- Keeps a toothed belt from running off the free end of a small pulley. The other end is already guarded.
- Pulley: 75 mm over its teeth. The belt's back runs on an 80 mm circle.
- The pulley's end face, the datum, has six 5.5 mm through holes on a 52 mm circle. Midway between some of them, three loose-ended 5 mm dowels must be kept from creeping out.
- A needle bearing, 37 mm outside, sits in the pulley's bore and must not creep out either.
- The shaft is 30 mm, with a 34 mm shoulder that begins 2 mm from the datum.
- Other screw heads turn past, 8 mm from the datum.
- Only light side force from the belt.
- 120 a year, in a dry housing.

One flat disc can guide the belt and shut in both the bearing and the dowels. At 120 a year I laser-cut it from 2 mm S235 and zinc it. No machining is needed.

The outside is 82 mm, which stands 1 mm above the belt's back all round. The centre hole is 36 mm: smaller than the 37 mm bearing, so it retains it, yet 1 mm clear of the 34 mm shoulder at each side.

Six 5.5 mm holes match the pulley, so the long M5 screws that hold the pulley also hold the disc. I leave the metal whole over the three dowels. With button heads 2.75 mm high, disc and screws take 4.75 of the 8 mm available.

The model, in CadQuery:

```python
"""Pulley flange. Guides the belt at the free end of the small pulley."""

import cadquery as cq

CLEAR = {3: 3.4, 4: 4.5, 5: 5.5, 6: 6.6, 8: 9, 10: 11, 12: 13.5, 16: 17.5}
NEEDLE = dict(d=30, D=37, b=38)
WHEEL_BOLTS = 52
BELT_8M = dict(pitch=8, cord=0.686, groove=5.2, deep=3.55, tip=0.8, flank=7, back=2.5, wide=36, small=30, large=90, flange=82, flange_thick=2)

flange = (
    cq.Workplane("XY")
    .circle(BELT_8M["flange"] / 2)
    .circle((NEEDLE["D"] - 1) / 2)
    .extrude(BELT_8M["flange_thick"])
    .faces(">Z")
    .workplane(origin=(0, 0, 0))
    .polarArray(WHEEL_BOLTS / 2, 30, 360, 6)
    .hole(CLEAR[5])
)

result = flange
```
